We need the right half of a survey drone's body; the left half meets it at y = 0. In mm, x runs aft from the wing's leading edge, z up from the boom axis.

Inside:
- battery 190 × 76 × 65, centred at x −128, tray at z −80; mats on the tray lift the battery's underside to z −73.5
- camera bay 128 × 152, centred at x 132, floor z −104, lens hole Ø66
- avionics shelf, x 213–386, z −46
- pitot tube at y 0, z 0: Ø4 through the nose, Ø7 from x −235 to −205
- antenna sockets Ø6.35, upright at y 0, x −193 and 223
- two yokes that tie the tail's spars at y 0, x 668 and 764, z −42, each glued to a rib

Through the side:
- wing tubes Ø14 (x 70, z 4) and Ø12 (x 193, z 1; allow 0.6 float along x)
- wing catch recess, in to y 91
- wing connector, x 116.5, z 4.25, 61 × 12.5
- tail servo window, x 662–786; in the flank it runs from z −21 up to −7 in front and from −31 up to −16 behind

Hatches: above, x −178–203, 239–372 and 432–538; below, x 368–526. A fin enters the keel from x 538.

Each wing brings up to 78 N of lift into the tubes, whose ends sit in a plastic adapter glued on the flank. Expect rough landings on gravel; foam pads 13 mm thick are glued under the keel. Overall length at most 1,150. We build 600 a year.

Knocks and low mass point to moulded bead foam, and 600 a year pays for the mould. At 150 g/l it can't be solid, so the wall is 5.5 mm. Splitting the body at y = 0 leaves every bay open to that plane, and the cores draw out sideways past ribs and bulkheads that are mostly 5 mm thick.

The wing tubes need the most care. Beside them the wall's inner face stays at y = 86, which leaves 5 mm behind the catch recess. The rear tube crosses the camera bay's rear bulkhead, so it lies in a groove there. The bulkhead thickens to 8.35 mm at that height and keeps 5 mm behind the groove.

Hatches sit on 5 mm ledges. Four pegs, 7 mm across and 5 mm long, locate the other half during gluing. The body is 1,090 mm long and 99 mm in half width, which takes the camera bay with room for leads along the walls.

The model, in FreeCAD:

```python
"""Fuselage right."""

import math
import FreeCAD as App
import Part
from FreeCAD import Vector

GLUE = 0.05  # bond line
FUSELAGE = [(-255, 5, -26, -35, 2.2, 2.2), (-253, 22, -12, -49, 2.3, 2.3), (-246, 41, 2, -64, 2.4, 2.4), (-229, 60, 16, -81, 2.6, 2.6),
            (-198, 75, 28, -97, 2.7, 2.8), (-165, 85, 35, -108, 2.8, 2.9), (-105, 94, 40, -119, 2.9, 3.1), (0, 99, 41, -128, 3.2, 3.2),
            (150, 99, 37, -131, 3.3, 3.3), (290, 97, 31, -129, 3, 3.2), (360, 92, 27, -125, 2.8, 3.1), (425, 82, 22, -118, 2.7, 2.9),
            (490, 69, 17, -110, 2.6, 2.7), (560, 56, 12, -100, 2.6, 2.5), (630, 44, 6, -89, 2.6, 2.4), (710, 35, -1, -76, 2.6, 2.4),
            (790, 26, -10, -61, 2.5, 2.3), (818, 20, -15, -54, 2.3, 2.2), (830, 12, -22, -46, 2.1, 2.1), (835, 3, -31, -37, 2, 2)]
SHELL = 5.5
LEDGE, WEB = 5, 5  # seat under a hatch; ribs and bulkheads
NOSE_WALL, NOSE_ROOF = -240, -7  # x of the flat inside of the nose; z of its roof, under the pitot tube
BATTERY_FLOOR, BATTERY_STOP, CAMERA_FLOOR, DECK_FLOOR, FLOOR_RIBS = -80, 20, -104, -46, (-190, -136, -88, -34, 30)
CAMERA_X, CAMERA_BAY, LENS_HOLE, PLUG_TOP, BEAD_Z = 132, (128, 152), 66, -121, -124  # cross tubes and hatch pass a payload up to 105 x 105 x 115
BULKHEAD_X, REAR_BULKHEADS, LEAD_WAY = 62, (395, 620), (-82, -64)  # the battery's leads pass the camera bay's wall between these heights
ROOT_WALL_Y, CABLE_WAY = 86, (-36, -8)  # inside of the wall behind the wing's adapter; the wings' leads pass under the rear cross tube between these heights
TAIL_WINDOW = [(662, -44, 5), (786, -44, 5), (786, -16, 3), (662, -7, 3)]  # x, z and corner radius: the tail servos reach through it into the tail cone
PEGS, PEG = [(-247, -31), (68, -114), (194, -114), (814, -35)], (7, 5)  # locate the halves
PITOT_Z = 0
WHIP = (-193, 29)
STUB = (223, 33)
SMA = 6.35  # thread of the antenna sockets, 1/4-36
HATCHES = {"main": ((-168, 16, 0, False), [(-10, 41, 26), (170, 58, 400), (371, 62, 24)]),
           "autopilot": ((249, 13, 0, False), [(-10, 61, 16), (123, 52, 18)]),
           "dome": ((528, -6, 0, True), [(-10, 33, 14), (96, 42, 16)]),
           "belly": ((378, -103, 173.5, True), [(-10, 63, 10), (149, 42, 14)])}
TONGUE = (9, 36, 6)
HATCH_LEAN = {"main": 5, "autopilot": 10, "dome": 16, "belly": 10}
DOME_TONGUE = 3  # this hatch narrows toward its latch: its tongue is short, and swings free before the flanks close
CHORD = 288
WING_FOIL = (0.12, 0.03)
FIN_FOIL = (0.05, 0)
BLUNT = 3.3  # trailing edges of foam
ROOT = (0, CHORD, 3, -13)
SPARS = [(70, 4, 12, 640), (193, 1, 10, 520)]  # x, z, diameter, length
TUBE_WALL = 1
PITCH_FLOAT = 0.6
BEAM_BACK = SPARS[1][0] + (SPARS[1][2] + PITCH_FLOAT) / 2 + TUBE_WALL + GLUE + WEB  # the camera bay's bulkhead keeps a full web behind the rear cross tube's groove
PLUG_X = 116.5
PLUG_Z = 4.5
PLUG_SHELL = 27.4
TAIL_DIHEDRAL, TAIL_TOE, TAIL_ORIGIN = 38, 9, (638, 51.5, -1.5)
TAIL_SPARS = [(40, 140), (135, 280)]
YOKE_WEB = 2
FIN_ORIGIN, FIN_RAKE = (530, 0, -95), 10
FIN = [(0, 8, 262), (10, 20, 256), (30, 54, 236), (50, 89, 210), (62, 113, 186), (68, 131, 166), (70, 141, 155)]
BATTERY = (190, 76, 65)
BATTERY_X = -128
BOARD_X = 252
AUTOPILOT_X = 338

X, Y, Z = Vector(1, 0, 0), Vector(0, 1, 0), Vector(0, 0, 1)
PLANES = {"x": (X, App.Rotation(Vector(1, 1, 1), 120)), "y": (Y, App.Rotation(X, 90)), "z": (Z, App.Rotation())}


def slab(x0, x1, y0, y1, z0, z1):
    return Part.makeBox(abs(x1 - x0), abs(y1 - y0), abs(z1 - z0), Vector(min(x0, x1), min(y0, y1), min(z0, z1)))


def pin(a, b, d):
    """A cylinder from a to b."""
    way = Vector(*b) - Vector(*a)
    return Part.makeCylinder(d / 2, way.Length, Vector(*a), way)


def outline(points):
    """A flat face through (u, v) or (u, v, corner radius)."""
    corners = [Vector(p[0], p[1], 0) for p in points]
    bends = []
    for k, p in enumerate(points):
        at, r = corners[k], p[2] if len(p) > 2 else 0
        if not r:
            bends.append([at])
            continue
        a = (corners[k - 1] - at).normalize()
        b = (corners[(k + 1) % len(corners)] - at).normalize()
        angle = a.getAngle(b) / 2
        reach = r / math.tan(angle)
        bends.append([at + a * reach, at + (a + b).normalize() * (r / math.sin(angle) - r), at + b * reach])
    edges = []
    for k, bend in enumerate(bends):
        edges.append(Part.LineSegment(bends[k - 1][-1], bend[0]).toShape())
        if len(bend) == 3:
            edges.append(Part.Arc(*bend).toShape())
    return Part.Face(Part.Wire(edges))


def both_sides(half):
    """An outline from its half on one side of the first axis."""
    return [*half, *((p[0], -p[1], *p[2:]) for p in half[::-1] if p[1])]


def oblong(u0, u1, v0, v1, r=0):
    return [(u0, v0, r), (u1, v0, r), (u1, v1, r), (u0, v1, r)]


def moved(shape, place):
    return shape.transformed(place.toMatrix())


def flat(shape, axis, a):
    """An outline laid square to x (u, v = y, z), y (x, z) or z (x, y), at a."""
    face = shape if isinstance(shape, Part.Face) else outline(shape)
    way, turn = PLANES[axis]
    return moved(face, App.Placement(way * a, turn))


def prism(shape, axis, a, b):
    """An outline drawn out from a to b along x (u, v = y, z), y (x, z) or z (x, y)."""
    return flat(shape, axis, a).extrude(PLANES[axis][0] * (b - a))


def slot(u, v, length, width):
    """A round-ended slot along u."""
    r, reach = width / 2, (length - width) / 2
    a, b, c, d = Vector(u - reach, v - r, 0), Vector(u + reach, v - r, 0), Vector(u + reach, v + r, 0), Vector(u - reach, v + r, 0)
    sides = [Part.LineSegment(a, b), Part.Arc(b, Vector(u + reach + r, v, 0), c), Part.LineSegment(c, d), Part.Arc(d, Vector(u - reach - r, v, 0), a)]
    return Part.Face(Part.Wire([s.toShape() for s in sides]))


def between(rows, x):
    """The row at x, on curves that pass through the given rows and never overshoot them."""
    rates = [[(v - u) / (b[0] - a[0]) for u, v in zip(a, b)] for a, b in zip(rows, rows[1:])]
    slopes = [rates[0], *([2 * p * q / (p + q) if p * q > 0 else 0 for p, q in zip(a, b)] for a, b in zip(rates, rates[1:])), rates[-1]]
    k = min(max(sum(r[0] <= x for r in rows) - 1, 0), len(rows) - 2)
    h = rows[k + 1][0] - rows[k][0]
    t = (x - rows[k][0]) / h
    return [(1 + 2 * t) * (1 - t) ** 2 * a + t * (1 - t) ** 2 * h * p + t * t * (3 - 2 * t) * b + t * t * (t - 1) * h * q
            for a, b, p, q in zip(rows[k], rows[k + 1], slopes[k], slopes[k + 1])]


def even(rows, count):
    """Rows at even steps along the outline: a loft through uneven sections bulges."""
    run = [0]
    for a, b in zip(rows, rows[1:]):
        run.append(run[-1] + math.hypot(b[0] - a[0], max(abs(v - u) for u, v in zip(a[1:4], b[1:4]))))
    ruled = [(s, *r) for s, r in zip(run, rows)]
    return [between(ruled, run[-1] * k / (count - 1))[1:] for k in range(count)]


def hull(rows, count):
    """A smooth body along x through rows like the fuselage's."""
    wires = []
    for x, half, top, bottom, above, below in even(rows, count):
        points = []
        for k in range(24):
            c, s = -math.cos(k * math.pi / 12), math.sin(k * math.pi / 12)
            n = above if s > 0 else below
            r = (abs(c) ** n + abs(s) ** n) ** (-1 / n)
            points.append(Vector(x, half * r * c, (top + bottom) / 2 + (top - bottom) / 2 * r * s))
        curve = Part.BSplineCurve()
        curve.interpolate(Points=points, PeriodicFlag=True, Parameters=[float(k) for k in range(25)])
        wires.append(Part.Wire([curve.toShape()]))
    return Part.makeLoft(wires, True, False, False, 8)


def skin():
    """The fuselage's outside."""
    return hull(FUSELAGE, 56)


def lining():
    """The inside of the fuselage's wall."""
    return hull([(NOSE_WALL, 36, -5, -59, 2.4, 2.4)] + [(x, w - SHELL, top - SHELL, keel + SHELL, *n) for x, w, top, keel, *n in FUSELAGE[3:17]], 40)


def foil_height(chord, share, foil, side):
    """Height over the chord line of a four-digit aerofoil's upper (side 1) or lower (-1) face."""
    thick, camber = foil
    half = 5 * thick * (0.2969 * math.sqrt(share) - 0.126 * share - 0.3516 * share ** 2 + 0.2843 * share ** 3 - 0.1036 * share ** 4)
    arch = camber * (1 - ((share - 0.42) / (0.42 if share < 0.42 else 0.58)) ** 2)
    return chord * (arch + side * half) + side * BLUNT / 2 * math.sqrt(share)


def foil_wire(y, lead, trail, z_lead=0, z_trail=0, foil=WING_FOIL, grow=0, end=None):
    """An aerofoil across y, grown outward by grow, and cut off square at x = end."""
    chord, steps = trail - lead, 12
    last = math.sqrt(((end or trail) - lead) / chord)

    def point(t):
        share = t * t
        return Vector(lead + chord * share, y, z_lead + (z_trail - z_lead) * share + foil_height(chord, share, foil, math.copysign(1, t)))

    points = []
    for k in range(-steps, steps + 1):
        t = last * k / steps
        along = (point(t + 1e-4) - point(t - 1e-4)).normalize()
        points.append(point(t) + Vector(-along.z, 0, along.x) * grow)
    for k in (0, -1):
        points[k] = Vector(lead + chord * last ** 2 + grow, y, points[k].z)
    curve = Part.BSplineCurve()
    curve.interpolate(Points=points, Parameters=[float(k) for k in range(len(points))])
    return Part.Wire([curve.toShape(), Part.LineSegment(points[-1], points[0]).toShape()])


def root_band(y0, y1, grow, end):
    """The wing's root section from y0 to y1."""
    return Part.makeLoft([foil_wire(y, *ROOT, grow=grow, end=end) for y in (y0, y1)], True, True)


def fin_skin():
    return Part.makeLoft([foil_wire(*row, foil=FIN_FOIL) for row in even(FIN, 14)], True, False, False, 8)


def hatch_frame(name):
    x, z, rake, turned_round = HATCHES[name][0]
    return App.Placement(Vector(x, 0, z), App.Rotation(Y, rake) * App.Rotation(Z, 180 * turned_round))


TAIL_AT = App.Placement(Vector(*TAIL_ORIGIN), App.Rotation(X, TAIL_DIHEDRAL) * App.Rotation(Z, -TAIL_TOE))
TAIL_SPAN = TAIL_AT.Rotation.multVec(Y)
APEXES = [TAIL_AT.multVec(Vector(x, 0, 0)).y / TAIL_SPAN.y for x, _ in TAIL_SPARS]  # how far in from the tail's root face each tail spar's axis meets the centre plane
YOKE_TURN = App.Rotation(Y, Vector(TAIL_SPAN.x, 0, TAIL_SPAN.z), Vector(TAIL_SPAN.z, 0, -TAIL_SPAN.x), "ZXY")
YOKES = [App.Placement(TAIL_AT.multVec(Vector(x, -depth, 0)), YOKE_TURN) for (x, _), depth in zip(TAIL_SPARS, APEXES)]
FIN_AT = App.Placement(Vector(*FIN_ORIGIN), App.Rotation(Y, -FIN_RAKE) * App.Rotation(X, -90))


def hatch_plan(name, grow=0, nose=0):
    """A hatch's outline, grown all round, and drawn on by nose at the latch's end."""
    half = HATCHES[name][1]
    ends = {0: -grow - nose, len(half) - 1: grow}
    return both_sides([(x + ends.get(k, 0), w + grow, r + grow) for k, (x, w, r) in enumerate(half)])


def hatch_room(name, high=50):
    """What a hatch takes of the fuselage; its latch end leans outward."""
    nose = high * math.tan(math.radians(HATCH_LEAN[name]))
    return Part.makeLoft([flat(hatch_plan(name, 0, n), "z", z).OuterWire for z, n in ((0, 0), (high, nose))], True, True)


def tongue(name, play):
    """The tongue's socket: open below, so that the tongue dips as the hatch swings up about its top edge."""
    end, (length, width, thick) = HATCHES[name][1][-1][0], TONGUE
    if name == "dome":
        length = DOME_TONGUE
    return prism(oblong(end - 10, end + length + 4 * play, -width / 2 - play, width / 2 + play, 3), "z", -LEDGE - 3, thick + play)


def yoke_rib(at):
    """Side outline of the rib that a tail yoke's foot is glued to."""
    front = -YOKE_WEB / 2 - GLUE
    return [(p.x, p.z) for p in (at.multVec(Vector(0, v, w)) for v, w in ((-8, front), (-8, front - WEB), (-70, front - WEB), (-70, front)))]


def lens_hole(top):
    """The round opening under the camera, with a bead that keeps its plug in."""
    r = LENS_HOLE / 2
    profile = [(0, top), (-r, top), (-r, BEAD_Z + 1.5), (-r - 0.7, BEAD_Z), (-r, BEAD_Z - 1.5), (-r, -160), (0, -160)]
    return flat(profile, "x", CAMERA_X).revolve(Vector(CAMERA_X, 0, 0), Z, 360)


def cross_tube_seat(spar, y0, y1):
    """The fuselage's seat for a spar's cross tube, with its bond line; the rear spar's is a short slot"""
    x, z, d, _ = spar
    d += 2 * TUBE_WALL + 2 * GLUE
    if x == SPARS[0][0]:
        return pin((x, y0, z), (x, y1, z), d)
    return prism(slot(x, z, d + PITCH_FLOAT, d), "y", y0, y1)


def fuselage_rooms():
    """All that is open to the centre plane: bays, hatch seats, cable ways and sockets"""
    front, back, low, high = CAMERA_X - CAMERA_BAY[0] / 2, CAMERA_X + CAMERA_BAY[0] / 2, -150, 60
    roof = {name: frame[1] - LEDGE for name, (frame, _) in HATCHES.items()}
    # seen from the side
    bays = flat(oblong(-260, 820, low + 5, high - 5), "y", -5).cut([flat(kept, "y", -5) for kept in (
        oblong(-270, -204, NOSE_ROOF, high), oblong(-210, STUB[0], roof["main"], high), oblong(STUB[0] - 5, REAR_BULKHEADS[0] + 1, roof["autopilot"], high), oblong(417, 553, roof["dome"], high),
        *(oblong(x - WEB / 2, x + WEB / 2, low, BATTERY_FLOOR) for x in FLOOR_RIBS), oblong(BULKHEAD_X - 4, BULKHEAD_X + 4, low, BATTERY_FLOOR), *(yoke_rib(at) for at in YOKES),
        oblong(-270, BATTERY_X - BATTERY[0] / 2 - 0.2, low, BATTERY_FLOOR + BATTERY_STOP),  # the battery's stop; the bay is open aft for a longer pack
        oblong(BULKHEAD_X, front + 8, low, CAMERA_FLOOR), oblong(back - 9, back + 1, low, CAMERA_FLOOR), oblong(CAMERA_X - 39, CAMERA_X + 39, low, PLUG_TOP + 1),
        oblong(back, back + WEB, low, high), oblong(back + 1, REAR_BULKHEADS[0] + 1, DECK_FLOOR - WEB + 1, DECK_FLOOR),
        oblong(back + 1, BEAM_BACK, CABLE_WAY[1], high),  # the beam behind the rear cross tube
        oblong(REAR_BULKHEADS[0], REAR_BULKHEADS[0] + WEB, DECK_FLOOR - WEB + 1, high), oblong(REAR_BULKHEADS[1], REAR_BULKHEADS[1] + WEB, low, high),
        [(352, low), (541, low), (541, -79), (352, -101)])])  # the last is the belly hatch's seat
    room_across = lining().cut(slab(-8, back + 14, ROOT_WALL_Y, 120, -18, high))  # the wall is thicker behind the wing's adapter
    rooms = [room_across.common(bay.extrude(Vector(0, 125, 0))) for bay in bays.Faces]
    rooms += [lens_hole(-60), cross_tube_seat(SPARS[1], -5, ROOT_WALL_Y),  # the rear cross tube lies in a groove right across the bulkhead
              prism(oblong(-82, 82, *CABLE_WAY, 6), "x", back - 2, back + WEB + 2), prism(oblong(-66, 66, *LEAD_WAY, 6), "x", back - 2, back + WEB + 2),  # cables through the bulkheads
              prism(oblong(BOARD_X - 36, AUTOPILOT_X + 36, -48, 48, 6), "z", DECK_FLOOR - WEB, DECK_FLOOR + 1),
              *[prism(oblong(-12, 12, -42, -16, 5), "x", x - 2, x + WEB + 2) for x in REAR_BULKHEADS],
              pin((-260, 0, PITOT_Z), (-230, 0, PITOT_Z), 4.1), pin((-235, 0, PITOT_Z), (-196, 0, PITOT_Z), 7.1)]
    for x, z in (WHIP, STUB):
        rooms += [pin((x, 0, -4), (x, 0, z + 1), SMA + 0.1), pin((x, 0, z - 1), (x, 0, z + 20), 14 if x < 0 else 28)]
    for name in HATCHES:
        seat = [hatch_room(name), prism(hatch_plan(name, -LEDGE, 14), "z", -LEDGE - 3, 0), tongue(name, 0.2)]
        rooms += [moved(s, hatch_frame(name)) for s in seat]
    rooms.append(prism(TAIL_WINDOW, "y", -5, 70).cut(moved(slab(-50, 300, -150, 150, -100, -7.6), TAIL_AT)))
    rooms.append(moved(fin_skin(), FIN_AT))
    solids = [s for room in rooms for s in room.Solids]
    return solids[0].multiFuse(solids[1:])


def fuselage_shell():
    """The right half's outside, with what is open to its flank."""
    shell = skin().common(slab(-300, 900, GLUE, 150, -200, 100))
    for room in (root_band(91, 110, -2.4, 190),  # room for the wing's catch
                 *[cross_tube_seat(spar, 50, 110) for spar in SPARS],
                 prism(oblong(PLUG_X - PLUG_SHELL - 3, PLUG_X + PLUG_SHELL + 3, PLUG_Z - 6.5, PLUG_Z + 6, 3), "y", 55, 110),
                 pin((SPARS[1][0], 91, SPARS[1][1]), (SPARS[1][0], 110, SPARS[1][1]), 18)):
        shell = shell.cut(room)
    return shell


def pegs():
    """Pegs on the right half."""
    d, high = PEG
    return [pin((x, 1, z), (x, -high, z), d) for x, z in PEGS]


half = fuselage_shell().cut(fuselage_rooms())
half = half.multiFuse(pegs())

result = half.removeSplitter()
Part.show(result)
```
